- Keeps dust and splashes (IP54) out of a robot forearm's hub, and comes off when the screws inside must be reached.
- Datum: hub axis.
- Hub face: left as cast, with a 54 mm round opening and four M3 threads on a 64 mm circle.
- A foam ring, 5 mm thick and 3.4 when squeezed, seals the uneven face.
- Room: the cap lies in a tunnel 76 mm wide.
- No load but the foam's push.
- One per arm, 300 arms a year.

Only the foam pushes on this cap, so a flat disc is enough. It is laser cut from 2 mm S235. The screws stand 45 mm apart, and the sheet must stay flat between them to keep the foam squeezed.

The diameter is 72 mm. That laps the opening by 9 mm all round and leaves 2 mm to the tunnel's wall on either side. Four 3.4 mm holes on the 64 mm circle leave 2.3 mm of steel outside them, which is enough for M3 screws that only press on foam. A turned or pressed lid with a rim would seal no better, since the thick foam already takes up the cast face. The disc is deburred and powder coated.

CAD program (FreeCAD, mm):

```python
"""End cap. Screwed over the cored opening of the forearm's hub, which it overlaps by 9 all round"""

import math
import FreeCAD as App
import Part
from FreeCAD import Vector

CLEAR = {3: 3.4, 4: 4.5, 5: 5.5, 6: 6.6, 8: 9, 10: 11, 12: 13.5, 16: 18}
END_CAP_D = 72
END_CAP_T = 2
END_CAP_CIRCLE = 64


def polar(r, angle):
    return r * math.cos(math.radians(angle)), r * math.sin(math.radians(angle))


def circle_of(d, count, start=None):
    """Holes on a pitch circle; they straddle the x axis unless the first one's angle is given."""
    return [polar(d / 2, (180 / count if start is None else start) + k * 360 / count) for k in range(count)]


part = Part.makeCylinder(END_CAP_D / 2, END_CAP_T)
holes = [Part.makeCylinder(CLEAR[3] / 2, END_CAP_T + 2, Vector(x, y, -1)) for x, y in circle_of(END_CAP_CIRCLE, 4)]
part = part.cut(holes)

result = part
Part.show(result)
```
